The owner turns this by hand to set a mower's cutting height. Heights are from the chassis roof, in mm.

A 12 mm spindle comes up through a fixed collar, 21 across and 5 high. It has a shoulder at 5.3, ends at 14, and has one flat 4.5 from its axis and a screw hole in its end. The cutter hangs on it, and it can sink 0.3 mm. One turn is 48 mm of cutting height; the range is 40 mm in steps of 5. Seen from above, the lowest setting lies 90 degrees anticlockwise from the flat, and the others follow anticlockwise.

A sprung 3 mm ball on radius 24.5, in a boss 2.9 high, tops out at 3.9 with 6 to 12 N. It must hold each step. Turning takes up to 0.6 N m. A pointer on the roof, 28.5 from the axis and in line with the ball, marks the setting.

A cover with a 76 mm hole shifts 8 mm each way round the dial; a hatch closes at 22. Rain and sun, 30,000 a year.

The shifting hole leaves 60 mm, so the dial is 54 across. At that radius 0.6 N m takes 22 N at the rim, and 16 flutes give wet fingers a hold.

ASA keeps its colour in the sun, and moulding forms every detail at once. The shape is a cap with a 3 mm top and a rim that widens to 4.4 mm below, because the ball runs under it. The rim's inside widens from a radius of 22.4 mm under the top to 22.6 at its mouth, which gives 0.9 degrees of draft; with 22.8 under the top, the dial would be caught on the mould's core. Nine dimples, 37.5 degrees apart, are 3 mm wide and 1 mm deep with 45 degree flanks. Even 6 N on the ball then holds about 0.15 N m. Nine ticks on top show the settings. By ticks alone, which are all alike, the owner could not tell 20 mm from 60, so each has its height inside it, in figures 4 mm high and 0.4 deep. Their tops point to the axis, so the height at the pointer reads upright from the pointer's side.

The hub sits on the spindle's shoulder and leaves the rim 3.4 mm above the roof, 0.5 mm clear of the ball's boss. A rim at 3 mm would clear the boss by only 0.1 mm and rub on it, because the spindle can sink 0.3 mm. At 3.4 mm, 0.2 mm is left when the spindle has sunk. The ball then reaches 0.8 mm into the dimples, and 0.5 mm before the spindle sinks. A socket with one flat fits one way only, so ticks and heights always agree. A screw in a recess of the top holds the dial down.

CAD program (build123d, mm):

```python
"""Height dial, about the spindle's axis. The chassis roof lies at z = 198, and the spindle's flat faces +y."""

import math
from build123d import *

WALL = 3
DRAFT, FINE = 1, 0.6  # degrees: on walls, and on ribs and in bores
CLEAR = 4.3
CUT_LOW = 20
CUT_HIGH = 60
CAM_LEAD = 48
SPINDLE_D = 12
SPINDLE_FLAT = 4.5
SPINDLE_TOP = 212
DIAL_D, DIAL_Z, DIAL_TOP, DIAL_WEB, DETENT_R, STEP = 54, 201, 217, 2.2, 24.5, 5  # one click for each 5 of height
DIAL_FOOT = DIAL_Z + 0.4  # the rim's underside stays clear of the ball's boss when the spindle sinks by 0.3
FIGURE_R = 13  # middle of the figures
COUNTERS = {  # what stays of the top within each figure: x and y of two opposite corners
    "0": [(-0.5, -1.3, 0.5, 1.3)],
    "2": [(-2, 0.35, 0.5, 1.3), (-0.5, -1.3, 2, -0.35)],
    "3": [(-2, 0.35, 0.5, 1.3), (-2, -1.3, 0.5, -0.35)],
    "4": [(-0.5, 0.35, 0.5, 3), (-2, -3, 0.5, -0.35)],
    "5": [(-0.5, 0.35, 2, 1.3), (-2, -1.3, 0.5, -0.35)],
    "6": [(-0.5, 0.35, 2, 1.3), (-0.5, -1.3, 0.5, -0.35)],
}
CUT = Mode.SUBTRACT


def tan(degrees):
    return math.tan(math.radians(degrees))


def oblong(w, l, r, at=(0, 0)):
    return [(at[0] + a * w / 2, at[1] + b * l / 2, r) for a, b in ((1, -1), (1, 1), (-1, 1), (-1, -1))]


def outline(corners, grow=0, z=0):
    """A polygon with rounded corners, grown by so much all round."""
    points = [Vector(c[0], c[1], z) for c in corners]
    turn = math.copysign(1, sum(a.cross(b).Z for a, b in zip(points, points[1:] + points[:1])))
    ends = []
    for k, (corner, p) in enumerate(zip(corners, points)):
        a, b = (p - points[k - 1]).normalized(), (points[(k + 1) % len(points)] - p).normalized()
        bend = math.atan2(a.cross(b).Z, a.dot(b))
        out = (a + b).cross(Vector(0, 0, turn)).normalized()
        p += out * (grow / math.cos(bend / 2))
        r = max(corner[2] + grow * math.copysign(1, bend * turn), 0.3) if len(corner) > 2 else 0
        reach, sag = r * abs(math.tan(bend / 2)), r * (1 / math.cos(bend / 2) - 1)
        ends.append((p - a * reach, p - out * sag * math.copysign(1, bend * turn), p + b * reach) if r else (p,))
    edges = []
    for here, after in zip(ends, ends[1:] + ends[:1]):
        if len(here) > 1:
            edges.append(Edge.make_three_point_arc(*here))
        edges.append(Edge.make_line(here[-1], after[0]))
    return Wire(edges)


def block(corners, z0, z1, draft=DRAFT, grow=0):
    """An outline drawn from z0 to z1, narrowing on its way by the draft."""
    return Solid.make_loft([outline(corners, grow, z0), outline(corners, grow - abs(z1 - z0) * tan(draft), z1)], ruled=True)


def peg(d, z0, z1, draft=FINE):
    """A round boss or core pin, d across at z0, narrowing toward z1 by the draft."""
    plane = Plane((0, 0, z0), x_dir=(0.6, 0.8, 0), z_dir=(0, 0, math.copysign(1, z1 - z0)))
    length = abs(z1 - z0)
    return Solid.make_cone(d / 2, d / 2 - length * tan(draft), length, plane) if draft else Solid.make_cylinder(d / 2, length, plane)


def turned(corners):
    """An outline of (radius, z), revolved about z."""
    return Solid.revolve(Face(Plane.XZ * outline(corners)), 360, Axis.Z)


def spindle_end(play):
    """The spindle's end or the dial's socket: with its one flat, the dial fits one way only."""
    low = DIAL_Z + 2 - 10 * play
    return peg(SPINDLE_D - 0.2 + 1.5 * play, low, SPINDLE_TOP, DRAFT) & block(oblong(20, 20, 1, (0, SPINDLE_FLAT + play / 2 - 10)), low - 0.5, SPINDLE_TOP + 1, FINE)


def figure(digit):
    """A figure 2.4 wide and 4 high, to be cut into the dial's top."""
    def box(x0, y0, x1, y1, *heights):
        return block([(x0, y0), (x1, y0), (x1, y1), (x0, y1)], *heights)

    whole = box(-1.2, -2, 1.2, 2, DIAL_TOP + 0.1, DIAL_TOP - 0.4, 5)
    return whole.cut(*(box(*counter, DIAL_TOP + 0.2, DIAL_TOP - 0.5, -5) for counter in COUNTERS[digit]))


clicks = [180 + 360 * rise / CAM_LEAD for rise in range(0, CUT_HIGH - CUT_LOW + 1, STEP)]
r = DIAL_D / 2
with BuildPart() as dial:
    add(turned([(0, DIAL_TOP), (r - 0.6, DIAL_TOP, 2), (r, DIAL_FOOT), (r - 4.4, DIAL_FOOT), (r - 4.6, DIAL_TOP - WALL, 1), (0, DIAL_TOP - WALL)]))
    add(peg(SPINDLE_D + 6, DIAL_TOP - 1, DIAL_Z + 2.3))
    with PolarLocations(r + 1.2, 16, 11):
        add(peg(5.4, DIAL_Z + 3, DIAL_TOP + 1, -2), mode=CUT)  # finger flutes
    add(spindle_end(0.15), mode=CUT)
    add(peg(9, SPINDLE_TOP + DIAL_WEB, DIAL_TOP + 1, -2).fuse(peg(CLEAR, DIAL_TOP, SPINDLE_TOP - 1)), mode=CUT)
    for angle, height in zip(clicks, range(CUT_LOW, CUT_HIGH + 1, STEP)):  # a dimple below, and a tick with its figures above, for each height
        with Locations(Location((0, 0), angle)):
            add(Pos(DETENT_R, 0) * turned([(0, DIAL_FOOT - 0.5), (2, DIAL_FOOT - 0.5), (0.5, DIAL_FOOT + 1), (0, DIAL_FOOT + 1)]), mode=CUT)
            add(block(oblong(6, 1.2, 0.3, (r - 8, 0)), DIAL_TOP + 1, DIAL_TOP - 0.4, 5), mode=CUT)
            add([Location((FIGURE_R, aside), 90) * figure(digit) for digit, aside in zip(str(height), (-1.5, 1.5))], mode=CUT)

result = dial.part
```
